Inside a moulded rubber suction cup, something stiff must pass the load from the rubber to four screws. Design that part; 10,000 are needed a year.

1. Its upper face lies 2.5 mm below the cup's mounting face, with rubber between it and the gripper.
2. Four M8 screws on a 40 mm circle pass through it. Their heads, 13 mm wide and 5 mm high, bear on its lower face. The lifted work comes to 13.6 mm below the mounting face, and the heads must stay 1 mm clear of it.
3. A 12 mm air passage runs through the centre. In the rubber above the part it widens to 21.4 mm.
4. It must back a sealing bead at a radius of 26.8 mm and supports that reach 60.8 mm across.
5. The rubber body is 79 mm across and must cover the rim by at least 4 mm.
6. Each screw clamps with 1,250 N. The cup pulls with 474 N, or 235 N sideways.
7. Rubber must stay attached to both faces. Some of the surface stays bare and meets press oil.

Clamping bends this part harder than lifting does. The weakest section crosses the air hole and two screw holes, and at 66 mm diameter it is 37 mm wide. About 2,500 N of evenly spread rubber pressure acts 15.4 mm from it, less one screw's 1,250 N at 20 mm, which leaves 13.5 N m. In S235 steel, 3 mm would reach about 243 MPa, past yield. At 4 mm it is about 137 MPa, and the screw heads still clear the work by 2.1 mm.

The 66 mm diameter reaches past the bead and the supports, and leaves 6.5 mm of rubber round the rim.

The screw holes are 8.5 mm. Midway between them, four 6 mm holes on a 46 mm circle let rubber flow through and tie the two layers together.

A flat disc with round holes suits one stroke of a compound die, which 10,000 a year pays for. Tumbling takes off the burr, and the black bonding coat also protects the bare steel.

The part in FreeCAD (millimetres):

```python
"""Plate. Reinforcing plate, standing on z = 0."""

import math

import FreeCAD as App
import Part
from FreeCAD import Vector

PORT_R = 6
SCREW_COUNT = 4
SCREW_CIRCLE_R = 20
SCREW_ANGLE = 45
SCREW_HOLE_D = 8.5
PLATE_D = 66  # reaches past the sealing bead and the supports
PLATE_T = 4
KEY_HOLE_D = 6  # rubber flows through and ties the two layers together
KEY_CIRCLE_R = 23  # midway between the screws


def polar_places(radius, start_angle=0):
    angles = [math.radians(start_angle + i * 360 / SCREW_COUNT) for i in range(SCREW_COUNT)]
    return [Vector(radius * math.cos(a), radius * math.sin(a), 0) for a in angles]


def screw_places():
    return polar_places(SCREW_CIRCLE_R, SCREW_ANGLE)


def key_places():
    return polar_places(KEY_CIRCLE_R)


plate = Part.makeCylinder(PLATE_D / 2, PLATE_T)
holes = [Part.makeCylinder(PORT_R, PLATE_T)]
holes += [Part.makeCylinder(SCREW_HOLE_D / 2, PLATE_T, p) for p in screw_places()]
holes += [Part.makeCylinder(KEY_HOLE_D / 2, PLATE_T, p) for p in key_places()]

result = plate.cut(holes)
Part.show(result)
```
